We need the side plate of a swinging bracket that carries one support leg of a small crane. Two stand 63 mm apart. Datum: x outward from the upright swing axis, z up from the ground.

- Leg pivot: 25 mm pin at (190, 110).
- Leg cylinder: 25 mm pin at (115, 395).
- Two blocks between the plates, x -30 to 70, z 177 to 197 and 413 to 433, and an upright web at x 58 to 64, are fixed between them.
- An M12 x 1 sensor screws in at (46, 400).
- A chassis sensor at z 300 reads the rear edge, which must stand at x -30.

The chassis floor's top is at z 175 and its deck's underside at z 435. The floor reaches 45 mm from the swing axis with the leg swung out, and up to 59 mm out along the plate with the leg folded along the chassis, so the plate may dip below z 175 only beyond 59 mm. Each pin loads each plate with 12.8 kN, or 15.7 kN at relief pressure. Outdoor use; 480 a year.

The two pins set the shape: one lies below the chassis floor, the other just under the deck. A flat 6 mm S355 plate, laser-cut, joins them. At relief pressure the pin bears with 15,700 / (25 x 6) = 105 MPa, which S355 carries easily.

The leg's eye has a radius of 42 mm and the cylinder's 35 mm, leaving 29.5 and 22.5 mm of metal round the holes. Near the swing axis the plate stays between z 178 and 430, clear of floor and deck. A hollow of 26 mm radius then leads its lower edge down, outside the floor's rim.

The rear edge is straight at x -30, so the chassis sensor has a definite corner to read. The sensor thread is tapped in every plate, so one part serves both sides. The pin holes are reamed in line with the mating plate after welding, because the weld pulls them.

The model, in CadQuery:

```python
"""Bracket cheek, drawn lying flat: x is the brief's x, y is the brief's z, and the thickness runs along the program's z."""

import math
import cadquery as cq

PIN_D = 25
FORK_T = 6
LEG_SWITCH_THREAD = 12
LOCK_X = 46
LOCK_SWITCH_Z = 400
LEG_PIVOT, LEG_RAM_FOOT = (190, 110), (115, 395)
BRACKET_CHEEK = [(-22, 186, 8), (52, 152, -26), (125, 100, 30), (*LEG_PIVOT, 42), (185, 290, -35), (*LEG_RAM_FOOT, 35), (-22, 422, 8)]


def polar(r, angle, centre=(0, 0)):
    return centre[0] + r * math.cos(math.radians(angle)), centre[1] + r * math.sin(math.radians(angle))


def tangent(a, b):
    """The straight from circle a to circle b, each (x, y, r), with the metal on its left."""
    heading = math.degrees(math.atan2(b[1] - a[1], b[0] - a[0]) - math.acos((a[2] - b[2]) / math.dist(a[:2], b[:2])))
    return polar(a[2], heading, a), polar(b[2], heading, b)


def belt(circles):
    """The outline of a belt laid anticlockwise round circles (x, y, r): r < 0 is a hollow, r = 0 a corner."""
    following = circles[1:] + circles[:1]
    runs = [tangent(a, b) for a, b in zip(circles, following)]
    outline = cq.Workplane("XY").moveTo(*runs[0][0])
    for (_, end), circle, (next_start, _) in zip(runs, following, runs[1:] + runs[:1]):
        outline = outline.lineTo(*end)
        if circle[2]:
            outline = outline.tangentArcPoint(next_start, relative=False)
    return outline.close()


result = (
    belt(BRACKET_CHEEK)
    .pushPoints([LEG_PIVOT, LEG_RAM_FOOT])
    .circle(PIN_D / 2)
    .pushPoints([(LOCK_X, LOCK_SWITCH_Z)])
    .circle(LEG_SWITCH_THREAD / 2)
    .extrude(FORK_T)
)
```
